We need the sleeve that closes a pluggable transceiver, earths it to the host's cage and returns its latch. 200,000 a year. In mm, x back from nose, y from centre, z up from underside.
- Frame: 13.2 wide, z 0.2–8.35, shoulder at x 9, end near x 56.5. Side pockets x 37.1–39.6, up to z 6.5, 0.65 deep, rear wall ramped. Two top grooves from x 21, 0.4 deep, with 40° outer flanks up to y ±5.2.
- Cage: 14 × 8.95 inside, mouth at x 9. Sleeve at most 13.55 × 8.55 without springs.
- Latch: 2.6 × 2.6 hook through the floor from x 11.5. Its front arm, underside z −1.48, 6.4 wide, needs a constant upward push near x 2.6 and drops 0.7 there.
- Board edges: y ±6.3, z 2.25–3.25, to x 44.6.
- Host connector: floor open behind x 46.1.
- Label: 34 × 9.6 on the frame's top, centred at x 37.4.

Shield, earth contacts and latch spring can all come from one strip, so I use 0.15 mm stainless spring steel 301. It is stamped in a progressive die and folded round a mandrel with 0.9 mm inside radii.

Six fingers on top and three a side stand 0.46 mm proud. The cage squeezes each side finger by 0.2. The top ones reach only 8.96 mm, so two floor fingers, 0.42 proud, push the module up against the roof. Pressed flat, these are strained 3 × 0.15 × 0.415 / (2 × 3.84²) = 0.63 %.

A tongue 6.2 mm wide runs forward from the floor to press the latch's arm up. Its stiffness is 3 × 193 000 × 0.00174 / 6.8³ = 3.2 N/mm. A crest only 0.02 mm into the arm's underside would push with 0.06 N, and a forming error of 0.1 mm would leave no push at all. So the free tongue's crest, at x 2.9, stands 0.33 mm into the arm, and its tip stays low to lead under it. It pushes with about 1 N at rest, or 0.7 N if formed 0.1 mm low, and with the arm dropped 0.7 it is strained 3 × 0.15 × 1.03 / (2 × 6.8²) = 0.50 %. The hook's hole is about 0.4 mm larger all round.

After the sleeve has slid on, a lance on each side is pushed into its pocket. The tip wedges down the ramp and draws the sleeve against the shoulder. Lips hook over the groove flanks, small tabs are pressed in to the board's edges, and a flap closes the floor's rear end.

The model, in CadQuery:

```python
"""Cover."""

from math import cos, radians, tan
import cadquery as cq

WIDTH, HEIGHT, STOP, REAR = 13.5, 8.5, 9, 56.5
FLOOR_END = REAR - 10.4
HOOK_X = STOP + 2.5
HOOK_L = 2.6
HOOK_W = 2.6
CARD_Z = 2.25
SHEET = 0.15
BEND_R = 0.9
SEAM = 0.15
COVER_X, MID_R = STOP, BEND_R + SHEET / 2
FINGER_PITCH, FINGER_R, SLOT_W, SLOT_END = 1.75, 0.3, 0.5, 13.65
TOP_SLOTS = [i * FINGER_PITCH for i in range(4)]
SIDE_SLOTS = [HEIGHT / 2 + (i - 1.5) * FINGER_PITCH for i in range(4)]
VEE_X, FLANGE_X, FLANGE_Y = 17.1, 21, 5.5
NOTCH_X, NOTCH_W, NOTCH_Y = 31.5, 0.7, 5.65
LANCE_X, LANCE_L, LANCE_Z, LANCE_W, RELIEF = 37.3, 2.6, 5.3, 1.8, 0.3
TAB_X, TAB_W, TAB_Z, TAB_HOLE = 43.6, 1.4, 1.25, (3.8, 2.2, 0.8)
TONGUE_W, FLAP_W, SKIRT_Z, HOOK_PLAY = 6.2, 9, 1.15, 0.4
FLOOR_FINGER_Y, FLOOR_FINGER_W, FLOOR_HOLE_X = 4.2, 1.8, 17.8  # one on each side of the floor, behind the latch of the SFP cage
FINGER = [(SLOT_END, 0), (12.1, 0), (9.8, 0.5), (9.25, 0.3)]  # top and sides; the cage squeezes the side ones by 0.2
FLOOR_FINGER = [(23, 0), (22, 0), (19, 0.45), (18.2, 0.05)]  # presses the top fingers on the cage's roof: with them it spans 9.4, in a cage 8.95 high
LANCE = [(LANCE_X, 0), (LANCE_X + 0.4, 0), (LANCE_X + LANCE_L - 0.3, -0.55)]  # driven down a ramp of the body after fitting, which draws the cover against the nose
TAB = [(TAB_Z, 0), (TAB_Z + 0.4, 0), (CARD_Z + 0.7, -0.3)]  # pressed in after fitting, up to the board's edges
LIP_SLOPE = tan(radians(40))
LIP = [(NOTCH_Y, 0), (5.2, 0), (4.8, -0.4 * LIP_SLOPE)]  # hooks over the flank of the body's groove, no steeper than the strip bends
TONGUE = [(9.7, 0), (8.7, 0), (6.9, 1.85), (2.6, 1.25), (2, 1.8)]  # the rocker's return spring; drawn free, its crest 0.33 into the rocker, which presses it down
FLAP = [(FLOOR_END - 1.3, 0), (FLOOR_END - SHEET / 2, 0), (FLOOR_END - SHEET / 2, -1.8)]  # shuts the floor's end


def span(sketch, x0, x1, width, y=0):
    """A rectangle from x0 to x1, about y."""
    return sketch.moveTo((x0 + x1) / 2, y).rect(x1 - x0, width)


def strip(plane, points):
    """The section of a formed strip about its mid-line."""
    points = [cq.Vector(x, y) for x, y in points]
    ways = [(b - a).normalized() for a, b in zip(points, points[1:])]
    normals = [cq.Vector(-way.y, way.x) for way in ways]

    # Points of the mid-line with their normals; each bend has a start, a middle and an end
    line = [(points[0], normals[0])]
    for p, u, v, m, n in zip(points[1:], ways, ways[1:], normals, normals[1:]):
        half = u.getAngle(v) / 2
        reach = MID_R * tan(half)
        middle = p + (v - u).normalized() * (MID_R * (1 / cos(half) - 1))
        line += [(p - u * reach, m), (middle, (m + n).normalized()), (p + v * reach, n)]
    line.append((points[-1], normals[-1]))

    left = [(p + n * (SHEET / 2)).toTuple()[:2] for p, n in line]
    right = [(p - n * (SHEET / 2)).toTuple()[:2] for p, n in reversed(line)]
    section = cq.Workplane(plane).moveTo(*right[-1])
    for edge in (left, right):
        section = section.lineTo(*edge[0])
        for i in range(1, len(edge) - 1, 3):
            section = section.lineTo(*edge[i]).threePointArc(edge[i + 1], edge[i + 2])
        section = section.lineTo(*edge[-1])
    return section.close()


def hook_plan(play=0):
    """Corners of the latch post seen from below, or of its hole."""
    half = [(HOOK_X - play, HOOK_W / 2 + play), (HOOK_X + 0.5, HOOK_W / 2 + play), (HOOK_X + HOOK_L + play, 0.2 + play)]
    return [(x, -y) for x, y in half] + half[::-1]


side, roof, floor = WIDTH / 2 - SHEET / 2, HEIGHT - SHEET / 2, SHEET / 2

# One half of the sleeve
cover = strip(
    cq.Plane.named("YZ", (COVER_X, 0, 0)),
    [(0, floor), (side, floor), (side, roof), (SEAM / 2, roof)],
).extrude(REAR - COVER_X)
for plane, origin, slots in (("XY", (0, 0, roof), TOP_SLOTS), ("XZ", (0, side, 0), SIDE_SLOTS)):
    cover = cover.cut(
        span(
            cq.Workplane(plane, origin=origin),
            STOP, SLOT_END - SLOT_W / 2, 3 * FINGER_PITCH + SLOT_W, (slots[0] + slots[-1]) / 2,
        )
        .extrude(SHEET, both=True)
        .pushPoints([(SLOT_END - SLOT_W / 2, at) for at in slots])
        .circle(SLOT_W / 2)
        .extrude(SHEET, both=True)
    )

# opening for the label
cover = cover.cut(
    cq.Workplane("XY", origin=(0, 0, roof))
    .polyline([(VEE_X, 0), (REAR, 0), (REAR, NOTCH_Y), (NOTCH_X, NOTCH_Y), (NOTCH_X, FLANGE_Y), (FLANGE_X, FLANGE_Y)])
    .close()
    .extrude(SHEET, both=True)
)
cover = cover.cut(
    cq.Workplane("XY", origin=(NOTCH_X, NOTCH_Y - 0.5, roof))
    .box(NOTCH_W, 1, 2 * SHEET)
    .edges("|Z")
    .fillet(0.2)
)

# Holes of the lance and the tab
cover = cover.cut(
    span(cq.Workplane("XZ", origin=(0, side, 0)), LANCE_X, LANCE_X + LANCE_L, LANCE_W + 2 * RELIEF, LANCE_Z)
    .extrude(SHEET, both=True)
)
cover = cover.cut(
    cq.Workplane("XZ", origin=(TAB_X, side, TAB_Z + TAB_HOLE[1] / 2))
    .box(TAB_HOLE[0], TAB_HOLE[1], 2 * SHEET)
    .edges("|Y")
    .fillet(TAB_HOLE[2])
)

# Holes of the floor
for hole in (
    (STOP, TONGUE[0][0], TONGUE_W + 2 * SLOT_W),
    (FLOOR_HOLE_X, FLOOR_FINGER[0][0], FLOOR_FINGER_W + 2 * RELIEF, FLOOR_FINGER_Y),
    (FLAP[0][0], FLOOR_END, FLAP_W + 2 * SLOT_W),
    (FLOOR_END, REAR, WIDTH),
):
    cover = cover.cut(span(cq.Workplane("XY"), *hole).extrude(SKIRT_Z))
cover = cover.cut(cq.Workplane("XY").polyline(hook_plan(HOOK_PLAY)).close().extrude(SKIRT_Z))

# Formed strips: origin, the ways along and out, the way across, and the width
X, Y, Z, finger_w = cq.Vector(1, 0, 0), cq.Vector(0, 1, 0), cq.Vector(0, 0, 1), FINGER_PITCH - SLOT_W
lip_x = NOTCH_X + NOTCH_W / 2
for points, origin, along, out, across in (
    *[(FINGER, (0, y + SLOT_W / 2, roof), X, Z, Y * finger_w) for y in TOP_SLOTS[:-1]],
    *[(FINGER, (0, side, z + SLOT_W / 2), X, Y, Z * finger_w) for z in SIDE_SLOTS[:-1]],
    (FLOOR_FINGER, (0, FLOOR_FINGER_Y - FLOOR_FINGER_W / 2, floor), X, Z * -1, Y * FLOOR_FINGER_W),
    (LANCE, (0, side, LANCE_Z - LANCE_W / 2), X, Y, Z * LANCE_W),
    (TAB, (TAB_X - TAB_W / 2, side, 0), Z, Y, X * TAB_W),
    (LIP, (lip_x, 0, roof), Y, Z, X * (REAR - lip_x)),
    (TONGUE, (0, 0, floor), X, Z * -1, Y * (TONGUE_W / 2)),
    (FLAP, (0, 0, floor), X, Z * -1, Y * (FLAP_W / 2)),
):
    normal = along.cross(out)
    formed = strip(cq.Plane(origin, along, normal), points).extrude(across.dot(normal))
    if points in (FINGER, FLOOR_FINGER):
        short = [edge for edge in formed.edges().vals() if edge.Length() < 1.1 * SHEET]
        tip = sorted(short, key=lambda edge: edge.Center().x)[:2]
        formed = formed.newObject(tip).fillet(FINGER_R)
    cover = cover.union(formed)

result = cover.union(cover.mirror("XZ"))
```
